Design the frame round the water side of an electrolyzer cell. Datum: its centre.

- Below lies a flat titanium plate, above a film-edged membrane, both 684 mm square.
- It surrounds layers 551 mm square and 2.2 mm thick in all. The lower 1.2 mm has tongues 2.5 wide and 3 long at the middle of front and rear, and 86 water slots along y, at 6 pitch: x ±(5.5 to 95.5), ±(106.5 to 196.5) and ±(207.5 to 267.5).
- Water (3 bar, 65 cm³/s) enters and leaves by manifolds at y ±294: six slots a side, 95 × 14, at 101 pitch.
- Hydrogen (30 bar, proof 43) passes through slots 60 × 6 at x ±289, y ±117, and must not leak.
- 20 mm bolt sleeves: square ring at ±321.75, twelve a side, 58.5 pitch. 20 mm pins: (−234, −321.75), (117, 321.75).
- Clamp up to 1,900 kN, at 80 °C; insulating.
- 1,500 a year.

Hot water, about 16 MPa of clamp and the need to insulate lead me to PEI, 2.2 mm thick like the layers inside. A moulding this wide and thin would warp, so the frame is milled from sheet on a router.

O-rings of 2 mm cord lie in grooves 2.8 × 1.55 mm in both faces: one round the rim, and one round the pair of hydrogen slots at each side. Back to back the grooves would cut right through, so those underneath run 4.3 mm further out. A 7 mm tie across the middle of each hydrogen slot braces its thin walls against the gas.

Water crosses from manifold to window in the underside, through 86 channels at each end, one for every slot of the layer inside. They are 2 mm wide and 1.3 deep: 224 mm² in all, so the water runs at 0.29 m/s, and 0.9 mm of roof is left above them. The 551.5 mm window has a pocket at each end for a tongue.

CAD program (CadQuery, mm):

```python
"""Anode frame. Seal grooves in each face; the water channels and the pockets for the screens' tongues face the plate below.
The origin is the centre of the underside."""

import cadquery as cq

BOLTS_A_SIDE, BOLT_PITCH = 12, 58.5
BOLT_RING = (BOLTS_A_SIDE - 1) * BOLT_PITCH / 2
SLEEVE_HOLE = 21
CELL_W = 684
CELL_R = 20
SCREEN_T, SCREENS, POROUS_T = 0.6, 2, 1
ANODE_FIELD_H = SCREENS * SCREEN_T
ANODE_T = ANODE_FIELD_H + POROUS_T
ACTIVE_W = 547  # 3,000 cm2: the opening in the membrane's border
WINDOW_R = 2
ANODE_WINDOW = 551.5  # one straight wall round screens and porous layer, under the membrane's border
SCREEN_SLOTS, SCREEN_SLOT_W, SCREEN_PITCH = 16, 2.8, 6  # a bank of slots for each water manifold
POCKET_W = 3.5
POCKET_L = 4.5
PIN_HOLE = 20.3
WATER_MANIFOLD, WATER_SLOT_W = 294, 14
WATER_SLOTS, WATER_SLOT_L, WATER_SLOT_PITCH = 6, 95, 101
WATER_CHANNEL_W, WATER_CHANNEL_H = 2, 1.3  # one at each end of each slot of the screens
GAS_MANIFOLD, GAS_SLOT_W, GAS_SLOT_L = 289, 6, 60
TIE_W = 7  # ties cross a frame's manifolds where their wall parts hydrogen from water
GROOVE_W, GROOVE_H = 2.8, 1.55  # squeeze 18 to 27%; with cord, floor and face all at their limits 13 to 30%, and the groove 84% full
STAGGER = 4.3  # a groove in a frame's underside runs so far outside its fellow in the top: each seal bears on solid land
ANODE_LOOP = 12, 300, 6  # holds the hydrogen in the two manifolds at each side of the anode frame; its ends are concentric with theirs
RIM_LOOP = 608, 608, 10  # holds water and oxygen inside the tie bolts
GAS_PORT_Y = 2 * BOLT_PITCH


def row(count, pitch, about=(0,)):
    """Evenly spaced places about each of the given middles."""
    return [middle + (i - (count - 1) / 2) * pitch for middle in about for i in range(count)]


BOLT_ROW = row(BOLTS_A_SIDE, BOLT_PITCH)
BOLTS = [(x, y) for y in BOLT_ROW for x in BOLT_ROW if BOLT_RING in (abs(x), abs(y))]
PINS = [(-4 * BOLT_PITCH, -BOLT_RING), (2 * BOLT_PITCH, BOLT_RING)]  # the layers go on one way only
WATER_SLOT_X = row(WATER_SLOTS, WATER_SLOT_PITCH)
SCREEN_SLOT_X = [x for x in row(SCREEN_SLOTS, SCREEN_PITCH, WATER_SLOT_X) if abs(x) < ACTIVE_W / 2 - SCREEN_SLOT_W]
GAS_SLOT_Y = (-GAS_PORT_Y, GAS_PORT_Y)
ANODE_LOOPS = [(x, 0) for x in row(2, 2 * GAS_MANIFOLD)]

# a tie across the middle of each hydrogen slot leaves two openings
GAS_OPENING_L = (GAS_SLOT_L - TIE_W) / 2
GAS_OPENING_Y = row(2, (GAS_SLOT_L + TIE_W) / 2, GAS_SLOT_Y)


def rounded_plate(width, length, radius, height):
    """A plate with rounded corners, standing on the XY plane."""
    return (
        cq.Workplane("XY")
        .box(width, length, height, centered=(True, True, False))
        .edges("|Z")
        .fillet(radius)
    )


def seal_grooves(outward=0):
    """The seal grooves in one face of a frame: one along its rim, and those that hold the hydrogen."""
    outer, inner = outward + GROOVE_W / 2, outward - GROOVE_W / 2
    width, length, radius = RIM_LOOP
    rim = rounded_plate(width + 2 * outer, length + 2 * outer, radius + outer, GROOVE_H).cut(
        rounded_plate(width + 2 * inner, length + 2 * inner, radius + inner, GROOVE_H)
    )
    width, length, _ = ANODE_LOOP
    gas = (
        cq.Workplane("XY")
        .pushPoints(ANODE_LOOPS)
        .slot2D(length + 2 * outer, width + 2 * outer, 90)
        .pushPoints(ANODE_LOOPS)
        .slot2D(length + 2 * inner, width + 2 * inner, 90)
        .extrude(GROOVE_H)
    )
    return rim.union(gas)


# The clamped layer, with its holes for the tie bolts and guide pins, and its manifolds
frame = (
    rounded_plate(CELL_W, CELL_W, CELL_R, ANODE_T)
    .pushPoints(BOLTS)
    .circle(SLEEVE_HOLE / 2)
    .cutBlind(ANODE_T)
    .pushPoints(PINS)
    .circle(PIN_HOLE / 2)
    .cutBlind(ANODE_T)
    .pushPoints([(x, y) for x in WATER_SLOT_X for y in (-WATER_MANIFOLD, WATER_MANIFOLD)])
    .slot2D(WATER_SLOT_L, WATER_SLOT_W)
    .cutBlind(ANODE_T)
    .pushPoints([(x, y) for y in GAS_OPENING_Y for x in (-GAS_MANIFOLD, GAS_MANIFOLD)])
    .slot2D(GAS_OPENING_L, GAS_SLOT_W, 90)
    .cutBlind(ANODE_T)
)

# The window, and the seal grooves in the underside and the top
frame = (
    frame.cut(rounded_plate(ANODE_WINDOW, ANODE_WINDOW, WINDOW_R, ANODE_T))
    .cut(seal_grooves(STAGGER))
    .cut(seal_grooves().translate((0, 0, ANODE_T - GROOVE_H)))
)

# The room for the flow screens' tongues
pockets = (
    cq.Workplane("XY")
    .pushPoints([(0, y) for y in row(2, ANODE_WINDOW)])
    .slot2D(2 * POCKET_L, POCKET_W, 90)
    .extrude(WATER_CHANNEL_H)
)

# The water channels, from manifold to window
channels = (
    cq.Workplane("XY")
    .pushPoints([(x, 0) for x in SCREEN_SLOT_X])
    .rect(WATER_CHANNEL_W, 2 * WATER_MANIFOLD)
    .extrude(WATER_CHANNEL_H)
)

result = frame.cut(pockets).cut(channels)
```
